- A crossbar in the frame beside a 10 kV transformer's coils. Paper-covered leads are lashed to it with cotton tape.
- Datum: midway between two upright stiles, which stand 200 mm to the left and right.
- Each stile is 30 mm wide and holds a 10 mm wooden dowel that stands 15 mm out of its face.
- Lashings lie anywhere from 318 mm left to 475 mm right. Single leads are 12 mm across and bundles 19 mm.
- A bundle of six 6 mm² copper leads weighs about 36 × 8.9 / 1,000 = 0.32 kg/m. Allow 10 N at the farthest lashing.
- As the core is lowered into its tank, a steel girder passes 501 mm to the right.
- The part is oven-dried, then stays in hot oil. It must insulate, and no metal may be added near the leads.
- Yearly need: 900.

This is a lightly loaded bar whose main duty is to insulate.

- **Material:** densified wood dries with the coils, soaks up oil and insulates. It can be sawn to size and glued to wooden dowels, so no metal comes near the leads.
- **Length:** 820 mm, from 325 mm left to 495 mm right. The outermost lead on the left ends at 324 mm and the last bundle on the right at 484.5 mm. The girder is still cleared by 6 mm.
- **Section:** 30 mm high and 15 mm thick. The thickness takes the dowel's full 15 mm.
- **Strength:** 10 N acts 275 mm beyond the right stile. At the dowel hole the section modulus is about 2,170 mm³, so the stress is 2,750 / 2,170 = 1.3 MPa.
- **Holes:** two of 10 mm, 400 mm apart. They are off the bar's middle because the leads reach farther to the right.

The model, in CadQuery:

```python
"""Lead rail.

The origin is the bar's middle, 85 mm to the right of the datum between the stiles.
x points to the left, y up, and z away from the stiles, whose faces touch z = 0.
"""

import cadquery as cq

BATTEN_W = 30
BATTEN_T = 15
PEG_D = 10
STILE_X = 200
LEAD_RAIL_L = 820
LEAD_RAIL_X = 85
SIDES = (-1, 1)


result = (
    cq.Workplane("XY")
    .box(LEAD_RAIL_L, BATTEN_W, BATTEN_T, centered=(True, True, False))
    .pushPoints([(LEAD_RAIL_X + s * STILE_X, 0) for s in SIDES])
    .circle(PEG_D / 2)
    .cutThruAll()
)
```
